This plate ties a water swivel to the deck of a seabed trenching vehicle, and lets the swivel come off as a unit. Measured outboard from the vehicle's centreline, two upright aluminium saddles, each 20 mm thick and 184 mm long fore and aft, are welded on at 430 and 750 mm. The deck has M16 threads in line with them, 112 mm fore and aft of the swivel's axis. That axis runs 164 mm above the deck. The digging gear can pull the swivel's nose upward with 26 kN at 313 mm, and water pressure pushes the swivel outboard with 9.7 kN. The deck is flat from 337 to 858 mm. It works in sea water; four are made a year.

The upward pull acts beyond the inner saddle, so the inner bolts carry most. They take 26 × (750 − 313)/320 = 35.5 kN, and the water thrust adds 9.7 × 164/320 = 5 kN. That is about 20 kN on each of two M16 bolts.

A 20 mm plate of 6061, laser cut, welds to aluminium saddles without a joint between metals. It measures 284 by 393 mm. The four 17.5 mm holes lie in line with the saddles and only 20 mm past their ends, so the load has a short way to go through the plate in bending. There are 30 mm from hole centre to the fore and aft edges, 45 mm at the inner edge and 28 mm at the outer. Corners are rounded to 15 mm.

CAD program (CadQuery, mm):

```python
"""Swivel base."""

import cadquery as cq


def grid(xs, ys):
    return [(x, y) for x in xs for y in ys]


def both(size, middle=0):
    return middle - size, middle + size


CLEAR = {3: 3.4, 6: 6.6, 8: 9, 10: 11, 12: 13.5, 16: 17.5, 20: 22}
PLATE = 20
SADDLE_YS = (430, 750)
SWIVEL_FEET = grid(both(112), SADDLE_YS)


def oblong(xs, ys, thickness, radius):
    """A plate about z = 0 between xs and ys, with rounded corners."""
    return (
        cq.Workplane("XY", origin=(sum(xs) / 2, sum(ys) / 2, 0))
        .box(xs[1] - xs[0], ys[1] - ys[0], thickness)
        .edges("|Z")
        .fillet(radius)
    )


base = oblong(both(142), (SADDLE_YS[0] - 45, SADDLE_YS[1] + 28), PLATE, 15)
base = base.cut(
    cq.Workplane("XY")
    .pushPoints(SWIVEL_FEET)
    .circle(CLEAR[16] / 2)
    .extrude(PLATE, both=True)
)

result = base
```
